On each side of a roller deck a load stop slides up and down on two linear guide rails. This part carries those rails on a cross-frame beam.

Datum: rail seat x = 0, outward positive; y from the robot's middle; z from the floor.

- Beam: face at x −10, z 560 to 600 with 6 mm corner radii, running along y.
- Rails: 28 mm wide, z 450 to 630, centred at y ±58. M8 threads in their undersides at z 460, 540 and 620. They must be parallel; one is the reference.
- Actuator: two M5 screws at y ±28, z 452, from outside.
- Position sensor: M12 × 1 body along x at y −106, z 516.
- A roller turns above; its underside is at z 637.

An overrunning load pushes the stop outward with 10 kN at z 712, shared by both rails. The robot works indoors. We need 400 a year.

Rails that aren't parallel would bind, and welding would pull a finished seat out of flat. So the blank is laser cut from S355 and welded to the beam first. Then seat, shoulder and every hole are milled in one set-up.

The plate is 10 mm thick at the seat, 164 mm wide, and runs from z 442 to 633. That supports the whole rail and stays 4 mm below the roller. A 2 mm shoulder at y 72 locates the reference rail's edge. The other rail has none: it floats in its 9 mm holes until the stop has been run through its stroke.

The rail screws enter from behind, above and below the beam. If the middle screw is the fulcrum, each top screw pulls 5 kN × 172 ÷ 80 = 10.8 kN. The pad bends from the edge of the beam's flat, 26 mm below the top screws. The pull of a 13 mm screw head spreads at 45° until it meets the pad's side, 24 mm from the screw, so it bends 6.5 + 26 + 24 = 56.5 mm of the width: 10.8 kN × 26 mm ÷ 942 mm³ = 298 MPa. That is 63 MPa above the 235 MPa yield of S235, in which an overrun could leave the seat bent. So the pad is of S355, which yields at 355 MPa and leaves 57 MPa in hand.

An ear at the side carries the sensor in a tapped hole.

CAD program (CadQuery, mm):

```python
"""Stop pad. It is welded to its beam and then milled, before the beam goes into the frame. One rail lies on the shoulder;
the other floats on its screws, and is tightened from behind once the load stop has been run through its stroke.
S355: an overrun leaves about 300 MPa beside the beam."""

import cadquery as cq

CLEAR = {3: 3.4, 4: 4.5, 5: 5.5, 6: 6.6, 8: 9, 10: 11, 12: 13.5}  # ISO 273 clearance holes
TOP_Z = 775
JOINT_Y = 430
TUBE = 40
SLIDE_RAIL = (28, 26)
SLIDE_Y = 58
SLIDE_HOLE_ZS = (460, 540, 620)
STOP_PAD_T, STOP_PAD_HALF, STOP_PAD_ZS, SLIDE_SHOULDER = 10, 82, (442, 633), 2
UP_SENSOR_AT = (-106, 516)
ACTUATOR_SCREWS = [(y, 452) for y in (-28, 28)]
SIDES = (1, -1)  # right, left


def window(x0, x1, y0, y1, z0, z1):
    """A block between two corners."""
    return cq.Workplane("YZ", origin=(x0, y0, z0)).rect(y1 - y0, z1 - z0, centered=False).extrude(x1 - x0)


BEAM_HALF = JOINT_Y - TUBE / 2
SLIDE_SCREWS = [(s * SLIDE_Y, z) for s in SIDES for z in SLIDE_HOLE_ZS]
SHOULDER_Y = SLIDE_Y + SLIDE_RAIL[0] / 2


def stop_pad_blank():
    """With an ear for the sensor."""
    y, z = UP_SENSOR_AT
    pad = window(-STOP_PAD_T, SLIDE_SHOULDER, -STOP_PAD_HALF, STOP_PAD_HALF, *STOP_PAD_ZS).edges("|X").fillet(3)
    ear = window(-STOP_PAD_T, SLIDE_SHOULDER, y - 16, 0, z - 16, z + 16).edges("|X").fillet(3)
    return pad.union(ear)


result = (
    stop_pad_blank()
    .cut(window(0, SLIDE_SHOULDER, -BEAM_HALF, SHOULDER_Y, 0, TOP_Z))
    .copyWorkplane(cq.Workplane("YZ"))
    .pushPoints(SLIDE_SCREWS)
    .hole(CLEAR[8])
    .pushPoints(ACTUATOR_SCREWS)
    .hole(5)
    .pushPoints([UP_SENSOR_AT])
    .hole(12)
)
```
